This fitting closes the tubular rod of an electric cylinder and fastens it to the plate that carries the tool. The tube is 21.96 mm outside with an M19 x 1 thread 12 mm deep, and its end stands 6 mm behind the plate's rear face; in the plate are a 12 mm seat, 2.3 mm deep, and an M5 screw that reaches 9.5 mm behind that face. It must pass a 100 N push squarely to the plate, hold 3 kN of pull in a rare overrun, resist 0.3 N m that reverses every stroke, offer a grip for tightening and let grease into the tube once the screw is out; it stays bare indoors, and 1,000 a year are wanted.

Thread, collar and spigot share one axis, so the part is turned. Stainless 303 cuts well and needs no coating where it shows.

The collar is 6 mm long and as wide as the tube, and fills the gap between tube and plate. Two flats, 19 mm across, give a spanner its hold. The spigot is 11.95 mm wide and 2 mm long, shorter than its seat, so the push goes through the collar's face.

Behind the collar a 17.4 x 2 mm relief lets the tube seat fully, followed by 7 mm of M19 x 1. The relief bears the pull easily: 3,000 N on the ring from 5 to 17.4 mm, 218 mm², is 14 MPa.

The M5 thread is 14 mm deep, and the screw fills 11.5 mm of it. The 4.2 mm tap drill runs right through, which makes the grease channel. Both threads are tightened with releasable thread glue, so that the reversing 0.3 N m does not work them loose.

The part in CadQuery (millimetres):

```python
"""Rod end. z runs from the spigot's front end (0) toward the tube; the plate's rear face lies at z = 2."""

import cadquery as cq

CORE = {3: 2.5, 4: 3.3, 5: 4.2}  # tap drills
LEAD_IN = 0.5
EDGE = 0.3
PLATE_SEAT = 2  # the rod end enters the plate by so much
ROD_SEAT_D = 12
END_TAP = 14
ROD_D = 21.96
ROD_THREAD = 19
RELIEF_D, RELIEF_W = 17.4, 2
ROD_END_COLLAR, ROD_END_THREAD, ROD_END_AF = 6, 9, 19

ROD_END_SHOULDER = PLATE_SEAT + ROD_END_COLLAR

spigot = (
    cq.Workplane("XY")
    .circle((ROD_SEAT_D - 0.05) / 2)
    .extrude(PLATE_SEAT)
    .faces("<Z").edges().chamfer(EDGE)
)

# the collar, with two spanner flats
collar = (
    cq.Workplane("XY", origin=(0, 0, PLATE_SEAT))
    .circle(ROD_D / 2)
    .extrude(ROD_END_COLLAR)
    .faces("<Z").edges().chamfer(LEAD_IN)
    .faces(">Z").edges().chamfer(EDGE)
    .intersect(cq.Workplane("XY").rect(ROD_END_AF, 2 * ROD_D).extrude(2 * ROD_END_SHOULDER))
)

relief = cq.Workplane("XY", origin=(0, 0, ROD_END_SHOULDER)).circle(RELIEF_D / 2).extrude(RELIEF_W)

thread = (
    cq.Workplane("XY", origin=(0, 0, ROD_END_SHOULDER + RELIEF_W))
    .circle(ROD_THREAD / 2)
    .extrude(ROD_END_THREAD - RELIEF_W)
    .faces(">Z").edges().chamfer(0.8)
)

result = (
    spigot.union(collar).union(relief).union(thread)
    .faces("<Z").workplane(origin=(0, 0, 0))
    .cboreHole(CORE[5], 5, END_TAP)
)
```
